Over the front opening of a process module, a rail joins two side members 1410 mm apart and holds the upper pivots of two tall doors. Measured from the left member's face, the pivot axes lie at 148 and 1262 mm, and 10 mm in front of the centreline of the 40 mm deep posts. Each pivot is a steel pin, 8 mm across and 70 long, which must reach about 27 mm into a door whose top edge is 43 mm below the roof sheet. The roof is bonded on top and a cladding strip in front. The doors' weight rests below. Opened to 90 degrees, a door bears on a stop bar that is bonded under the rail between the pins, and on a like one at its foot, both only 30 mm behind the pivot axis. Someone leaning on its free edge, 556 mm out, with 200 N then loads each of its two pins with 200 × (556 + 30) / 30 / 2 = 1950 N sideways. We need 24 a year.

Between roof and door there are 43 mm, so a 40 mm square tube fits and leaves the door 3 mm of air. Its flat top, front and underside take the roof, the cladding and the stop bar. The wall is 3 mm, in S235, sawn to 1410.

Each pin passes through both the upper and the lower wall. That pair of holes, 37 mm apart, holds the pin upright without a welded socket. With 1950 N acting 16.5 mm under the rail, the lower wall takes about 2900 N, or 2900 / (8 × 3) = 121 MPa, half the yield of S235. The pin itself is bent by 1950 × 18 = 35 100 N mm, or 700 MPa. The pins chosen so far, of unhardened stainless steel to ISO 2338, would give way. They must be changed for hardened dowel pins of martensitic stainless steel to ISO 8734, which fit the same holes.

The holes are 7.98 mm, so an 8 mm pin is pressed in from above and stays. They lie 10 mm off the tube's centreline, as the doors ask, which still leaves 3 mm between the hole and the inside of the front wall. Both are drilled and reamed in one setting, since a hole left as drilled would be too wide to grip the pin, and since their spacing decides how the doors meet.

The part in OpenSCAD (millimetres):

```openscad
// Door head rail, drawn standing on end: z runs from the left member's face,
// x from the tube's centreline to the rear, and y up.

$fn = 96;

eps = 0.1;

DOWEL_FIT = 0.02;
PROCESS_W = 1490;
SKIN = 10;
SEAM = 2;
TUBE = 40;
TUBE_WALL = 3;
TUBE_R = 4;
FRONT_Y = SKIN + TUBE / 2;
DOOR = [616, 1874];
HINGE_IN = 60;
HINGE_Y = 20;
PIVOT_PIN = 8;

// The clear width between a module's posts.
SPAN = PROCESS_W - 2 * TUBE;


function about(size, middle = 0) = [middle - size / 2, middle + size / 2];

module rounded_rectangle(w, h, r) {
    offset(r = r)
        square([w - 2 * r, h - 2 * r], center = true);
}

// Box tube along z from 0.
module box_tube(length, h = TUBE, w = TUBE) {
    linear_extrude(height = length)
        difference() {
            rounded_rectangle(w, h, TUBE_R);
            rounded_rectangle(w - 2 * TUBE_WALL, h - 2 * TUBE_WALL, TUBE_R - TUBE_WALL);
        }
}


difference() {
    box_tube(SPAN);

    // Pivot pin holes, through both walls
    for (z = about(2 * (DOOR[0] - HINGE_IN) + SEAM, SPAN / 2))
        translate([HINGE_Y - FRONT_Y, 0, z])
            rotate([90, 0, 0])
                cylinder(d = PIVOT_PIN - DOWEL_FIT, h = TUBE + 2 * eps, center = true);
}
```
